The shoulder of a robot arm is open on one side, where a motor's tail and a loop of leads stick out. This part closes it.

Datum: the robot's vertical base axis, foot at z = 0; y = 0 is the shoulder's middle plane.

- Seat: a flat machined rim at y = −80.2 mm, upward from a step in the casting at z = 221.3, which the cover must not touch. It has ten M4 threads, 8 mm deep: five at radius 73.5 about (25, 380), at −20, 28, 76, 128 and 182° from x toward z, and five at (x, z) = (74, 290), (−58, 290), (68, 231), (−8, 231) and (−68, 231). A 1 mm rubber gasket lies on it and must be squeezed to 0.8 mm all round.
- Outer shape continues the link's skin: radius 115 about the base axis up to z = 232, x from −78 to 95 at z = 302, ending round at radius 84 about (25, 380).
- Inside: a motor 80 mm square on the axis (25, 380), tail at y = −107.
- Removed for service with a hand key; screws must not stand out.
- Coolant mist, knocks from hands. 300 a year, always in white.

The shape is a shallow, doubly curved shell with sunk screws, needed in one colour. ABS, injection moulded in a mould of two halves, gives all of that without paint.

The wall is 2.8 mm. Near the pivot the outside lies at y = −114, which leaves about 4 mm over the motor's tail. The end wall and the wells have 1.2° of draft, and inner corners are rounded by 1.4 mm.

Ten M4 screws squeeze the gasket, at most 88 mm apart. Each sits in a well 8.2 mm wide, on a 2.8 mm floor close to the rim, so the screw presses almost straight onto the rubber and does not bend the shell. The wells run out through the cover's edge, so no thin strip of wall is left outside them. The rim ends flat at y = −81, 0.8 mm off the seat, but nothing stops it there: as drawn, the gap depends on how hard each screw is tightened, so an even 0.8 mm is not met. Before the mould is made, each screw hole needs a collar 7 mm across and 0.8 mm high on the rim, which lands on the casting; the gasket's holes widen from 4.5 to 7.5 mm to let it through.

The part in FreeCAD (millimetres):

```python
"""Shoulder near cover."""

import math

import FreeCAD as App
import Part
from FreeCAD import Vector

J2_HEIGHT = 380
J2_FORWARD = 25
J2_CENTRE = (J2_FORWARD, J2_HEIGHT)
DRAFT = 1.5
MOULD_DRAFT = 1.2
COVER_WALL = 2.8
COVER_FILLET = COVER_WALL / 2  # in the corners under a cover
CLEAR = 4.5
HEAD = 7  # ISO 4762


def polar(centre, radius, angle):
    t = math.radians(angle)
    return centre[0] + radius * math.cos(t), centre[1] + radius * math.sin(t)


SHOULDER_FOOT = 206
SHOULDER_R = 115
SHOULDER_SEAM = 222
SHOULDER_RIM = 81
SHOULDER = (
    (SHOULDER_FOOT - 12, -SHOULDER_R, SHOULDER_R, -SHOULDER_R, SHOULDER_R, 0), (232, -SHOULDER_R, SHOULDER_R, -SHOULDER_R, SHOULDER_R, 0),
    (248, -112, 112, -114, 115, 0.04), (264, -99, 100, -112, 116, 0.2), (282, -86, 94, -110, 117, 0.4), (302, -78, 95, -110, 118, 0.56),
    (326, -71, 101, -112, 119, 0.68), (352, -62, 107, -114, 120, 0.74), (J2_HEIGHT, J2_FORWARD - 84, J2_FORWARD + 84, -114, 120, 0.76))
# Each screw's x and z, and the angle in which its well runs out through the edge
WELLS = [
    *[(*polar(J2_CENTRE, 73.5, a), a) for a in (28, 76, 128, 182, -20)], (74, 290, 0), (-58, 290, 180), *[(x, 231, -90) for x in (68, -8, -68)]]


def quarter(half, high, full):
    """Control points of a quarter section, from the parting line to the middle of a side: an ellipse at full = 0, nearly square at 1."""
    ellipse = [(1, 0), (1, 0.331), (0.866, 0.631), (0.631, 0.866), (0.331, 1), (0, 1)]
    square = [(1, 0), (1, 0.8), (1, 1), (1, 1), (0.8, 1), (0, 1)]
    lean = min(math.tan(math.radians(DRAFT)) * abs(high), 0.1 * abs(half)) * min(1, 3 * full)
    blend = [(a + (c - a) * full, b + (d - b) * full) for (a, b), (c, d) in zip(ellipse, square)]
    return [(u * (half - math.copysign(lean, half) * v), v * high) for u, v in blend]


def section(s, u0, u1, y0, y1, full):
    """The control points of the four quarters of a link's section at s."""
    mid, half = (u0 + u1) / 2, (u1 - u0) / 2
    quarters = [quarter(half, y1, full), quarter(-half, y1, full)[::-1], quarter(-half, y0, full), quarter(half, y0, full)[::-1]]
    return [[Vector(mid + u, y, s) for u, y in q] for q in quarters]


def slopes(rows):
    """How fast each number changes at each row, on curves that never overshoot; the last end runs out straight."""
    rates = [[(v - u) / (b[0] - a[0]) for u, v in zip(a, b)] for a, b in zip(rows, rows[1:])]
    between = [[2 * p * q / (p + q) if p * q > 0 else 0 for p, q in zip(a, b)] for a, b in zip(rates, rates[1:])]
    return [rates[0], *between, [1, 0, 0, 0, 0, 0]]


def bezier_face(points):
    surface = Part.BezierSurface()
    surface.increase(len(points) - 1, len(points[0]) - 1)
    for i, row in enumerate(points, 1):
        for j, point in enumerate(row, 1):
            surface.setPole(i, j, point)
    return surface.toShape()


def bezier_edge(points):
    curve = Part.BezierCurve()
    curve.setPoles(points)
    return curve.toShape()


def skin(form, wall=0):
    """A link's outer body, lofted from section to section without a kink; with a wall, the room inside it. The round end is its last section, turned about y."""
    rows = [[r[0], *(r[i] + wall * math.hypot(1, m[i]) * (1 if i % 2 else -1) for i in range(1, 5)), r[5]] for r, m in zip(form, slopes(form))]
    here, ahead = [[section(*(v + step * m for v, m in zip(r, rate))) for r, rate in zip(rows, slopes(rows))] for step in (0, 0.01)]
    faces = []
    for k in range(len(rows) - 1):
        lead = (rows[k + 1][0] - rows[k][0]) / 3 / 0.01
        for spans in zip(here[k], ahead[k], here[k + 1], ahead[k + 1]):
            faces.append(bezier_face([[p, p + (dp - p) * lead, q - (dq - q) * lead, q] for p, dp, q, dq in zip(*spans)]))
    faces.append(Part.Face(Part.Wire([bezier_edge(q) for q in here[0]])))
    pole = here[-1][0][-1]
    faces += [bezier_edge(here[-1][i]).revolve(pole, Vector(0, -1, 0), 180) for i in (0, 3)]
    shell = Part.Compound(faces)
    shell.sewShape()
    return Part.Solid(shell.Shells[0])


def zone(s0, s1, y, lean):
    """All that lies outside a cover's rim, from s0 to s1 along the link at y from the middle; its ends lean in."""
    high = 150
    inset = (high - y) * math.tan(math.radians(lean))
    profile = [(s0, y), (s1, y), (s1 - inset, high), (s0 + inset, high), (s0, y)]
    return Part.Face(Part.makePolygon([Vector(-high, -v, s) for s, v in profile])).extrude(Vector(2 * high, 0, 0))


def slot(run, d, z):
    r = d / 2
    return Part.Wire([
        Part.LineSegment(Vector(0, -r, z), Vector(run, -r, z)).toShape(),
        Part.Arc(Vector(run, -r, z), Vector(run + r, 0, z), Vector(run, r, z)).toShape(),
        Part.LineSegment(Vector(run, r, z), Vector(0, r, z)).toShape(),
        Part.Arc(Vector(0, r, z), Vector(-r, 0, z), Vector(0, -r, z)).toShape()])


def well(level, at, d, opening):
    """A screw's well with the mould's draft; opening: the angle in which it runs out through the edge."""
    high = 45
    shape = Part.makeLoft([slot(24, d, 0), slot(24, d + 2 * high * math.tan(math.radians(MOULD_DRAFT)), high)], True, True)
    turn = App.Rotation(Vector(1, 0, 0), 90) * App.Rotation(Vector(0, 0, 1), opening)
    return shape.transformed(App.Placement(Vector(at[0], -level, at[1]), turn).toMatrix())


def cover_outside():
    """A cover's body with its wells, before it is hollowed."""
    wells = [well(SHOULDER_RIM + COVER_WALL, (x, z), HEAD + 1.2, opening) for x, z, opening in WELLS]
    return skin(SHOULDER).common(zone(SHOULDER_SEAM, 480, SHOULDER_RIM, MOULD_DRAFT)).cut(wells)


def creases(hollow):
    """The sharp edges of a cover's hollow, but for those round its mouth."""
    sharp = []
    for edge in hollow.Edges:
        if edge.Degenerated:
            continue
        faces = hollow.ancestorsOfType(edge, Part.Face)
        if any(isinstance(face.Surface, Part.Plane) and abs(face.Surface.Axis.y) > 0.5 for face in faces):
            continue
        middle = edge.valueAt((edge.FirstParameter + edge.LastParameter) / 2)
        normals = [face.normalAt(*face.Surface.parameter(middle)) for face in faces]
        if math.degrees(normals[0].getAngle(normals[-1])) > 10:
            sharp.append(edge)
    return sharp


def cover_inside():
    """The hollow under a cover, round its bosses. Its corners are rounded."""
    bosses = [well(SHOULDER_RIM - 3, (x, z), HEAD + 5.4, opening) for x, z, opening in WELLS]
    room = zone(SHOULDER_SEAM + COVER_WALL, 480 - COVER_WALL, SHOULDER_RIM - 1, MOULD_DRAFT)
    hollow = skin(SHOULDER, COVER_WALL).common(room).cut(bosses).Solids[0]
    return hollow.makeFillet(COVER_FILLET, creases(hollow))


def cover_holes():
    return [Part.makeCylinder(CLEAR / 2, COVER_WALL + 1, Vector(x, -(SHOULDER_RIM - 1), z), Vector(0, -1, 0)) for x, z, _ in WELLS]


result = cover_outside().cut(cover_inside()).cut(cover_holes())
Part.show(result)
```
